- Drawer that carries a robot's electrics. It is wired on a bench, then slid into the base from the rear. Datum: middle of the base's rear face, on the floor's underside; mm.
- Six posts stand on the floor at x 0 and ±195, 50 and 455 ahead of the rear. They hold the tray 10 up; necks 2.5 thick and 2.2 long, heads 4.5.
- Rear panel screws: M4 at x ±120, 24 up.
- Room: 536 between the side walls.
- Units: supply 215 x 115, M4 from below on 150 x 50; four drivers 118 x 75, M4 110 apart; relay, fuse block and mains filter, up to 110 long, M3 100, 80 and 60 apart; circuit board 170 x 110, six M3 pillars, 79 apart in two rows 98 apart; bracket with two sockets, M3 38 apart. About 2.5 kg.
- Board, fuses and sockets belong near the rear.
- Three earth studs.
- 300 a year.

The tray has to unhook without tools inside the base, so six keyholes do the holding. The heads pass 5.2 mm holes, and the necks then sit in 3 mm slots. A 4 mm push backward and a lift free it. The two screws at the rear stop that movement in use.

It is 2 mm DC01 steel, laser-cut, folded twice and zinc-plated. The thickness suits the posts' 2.2 mm necks and gives clinch nuts enough metal. At 510 x 480 mm it leaves 13 mm to each wall.

The rear flange is 22 mm high and carries the panel's two nuts; the front one, 14 mm, only stiffens the edge.

All units but the supply screw into 22 clinch nuts from above, so one can be swapped without turning the tray over. The supply is screwed from below because its threads are in its base. It stands at the front, which leaves the rear for the board, fuses and sockets.

The part in FreeCAD (millimetres):

```python
"""Tray. Origin: middle of its underside, 240 ahead of the base's rear face and 10 above the floor's underside; y points to the rear."""

import math
import FreeCAD as App
import Part
from FreeCAD import Vector

Y = Vector(0, 1, 0)
Z = Vector(0, 0, 1)
CLEAR = {3: 3.4, 4: 4.5, 5: 5.5, 6: 6.6, 8: 9}
CLINCH = {3: (4.2, 6.3, 1.5), 4: (5.4, 7.9, 2)}  # self-clinching nuts: hole, body, height


class Pan:
    def __init__(self, t, length, width, sides):
        self.t = t
        self.length = length
        self.width = width
        self.sides = sides


def grid(xs, ys, zs):
    xs, ys, zs = (v if isinstance(v, (list, tuple)) else [v] for v in (xs, ys, zs))
    return [Vector(x, y, z) for x in xs for y in ys for z in zs]


def pair(half, middle=0):
    return [middle - half, middle + half]


def row(count, step, middle=0):
    return [middle + (k - (count - 1) / 2) * step for k in range(count)]


LOOM_LANES = (-5, 165)
TRAY = Pan(2, 510, 480, {90: 22, 270: 14})
KEYHOLE_SLIDE = 4
KEYHOLE_WIDTH = 3
TRAY_POSTS, TRAY_REAR = grid(row(3, 195), [-215, 190], 0), grid(pair(120), TRAY.width / 2, 14)
SUPPLY_AT = Vector(100, -145, 0)
SUPPLY_SCREWS = grid(pair(75, SUPPLY_AT.x), pair(25, SUPPLY_AT.y), 0)
DRIVER_SCREWS = [p for x in row(4, 126) for p in grid(pair(55, x), -30, 0)]
RELAY_AT, STRIP_AT, FILTER_AT = Vector(LOOM_LANES[1], 165, 0), Vector(110, 120, 0), Vector(232, 160, 0)
RELAY, STRIP, FILTER = 90, 70, 50  # lengths of bought boxes with a flange at each end
FLANGED = [p for at, length in ((RELAY_AT, RELAY), (STRIP_AT, STRIP), (FILTER_AT, FILTER))
           for p in grid(at.x, pair(length / 2 + 5, at.y), 0)]
SOCKET_BRACKET_AT = Vector(-225, 175, 0)
SOCKET_BRACKET_SCREWS = grid(pair(19, SOCKET_BRACKET_AT.x), SOCKET_BRACKET_AT.y - 4, 0)
TRAY_EARTHS = {"tray": Vector(222, 215, 0), "to supply": Vector(235, -205, 0), "to minus": Vector(235, -125, 0)}
BOARD_AT = Vector(-11, 155, 0)
BOARD_SCREWS = grid(row(3, 79, BOARD_AT.x), pair(49, BOARD_AT.y), 0)


def drill(d, points, into=Z):
    """Cutters through the sheet, 1 proud of it on both sides."""
    return [Part.makeCylinder(d / 2, TRAY.t + 2, p - into, into) for p in points]


def keyhole_slot(post):
    """The narrow part of a keyhole, from the middle of its round hole to its rear end."""
    r = KEYHOLE_WIDTH / 2
    front = post.y - KEYHOLE_SLIDE
    tip = post.y + KEYHOLE_SLIDE / 2
    a, b = Vector(post.x - r, front, -1), Vector(post.x - r, tip - r, -1)
    c, d = Vector(post.x + r, tip - r, -1), Vector(post.x + r, front, -1)
    wire = Part.Wire([
        Part.LineSegment(a, b).toShape(),
        Part.Arc(b, Vector(post.x, tip, -1), c).toShape(),
        Part.LineSegment(c, d).toShape(),
        Part.LineSegment(d, a).toShape(),
    ])
    return Part.Face(wire).extrude(Z * (TRAY.t + 2))


def fold(pan):
    """The floor with its front and rear flanges, drawn as a section and extruded along x."""
    t, half = pan.t, pan.width / 2
    flat = half - 2 * t  # the bends begin here

    def at(y, z):
        return Vector(-pan.length / 2, y, z)

    def line(a, b):
        return Part.LineSegment(at(*a), at(*b)).toShape()

    def bend(side, r):
        k = r / math.sqrt(2)
        return Part.Arc(at(side * flat, 2 * t - r),
                        at(side * (flat + k), 2 * t - k),
                        at(side * (flat + r), 2 * t)).toShape()

    front, rear = pan.sides[270], pan.sides[90]
    wire = Part.Wire([
        line((-flat, 0), (flat, 0)),
        bend(1, 2 * t),
        line((half, 2 * t), (half, rear)),
        line((half, rear), (half - t, rear)),
        line((half - t, rear), (half - t, 2 * t)),
        bend(1, t),
        line((flat, t), (-flat, t)),
        bend(-1, t),
        line((t - half, 2 * t), (t - half, front)),
        line((t - half, front), (-half, front)),
        line((-half, front), (-half, 2 * t)),
        bend(-1, 2 * t),
    ])
    return Part.Face(wire).extrude(Vector(pan.length, 0, 0))


TRAY_NUTS = [*drill(CLINCH[4][0], TRAY_REAR, -Y),
             *drill(CLINCH[4][0], DRIVER_SCREWS),
             *drill(CLINCH[3][0], FLANGED + SOCKET_BRACKET_SCREWS),
             *drill(CLINCH[3][0], BOARD_SCREWS)]
TRAY_CUTS = [*drill(CLEAR[4], SUPPLY_SCREWS), *drill(4, TRAY_EARTHS.values()), *TRAY_NUTS]

sheet = fold(TRAY)
sheet = sheet.cut(drill(5.2, [p - Y * KEYHOLE_SLIDE for p in TRAY_POSTS]))
sheet = sheet.cut([keyhole_slot(p) for p in TRAY_POSTS])
sheet = sheet.cut(TRAY_CUTS)

result = sheet.removeSplitter()
Part.show(result)
```
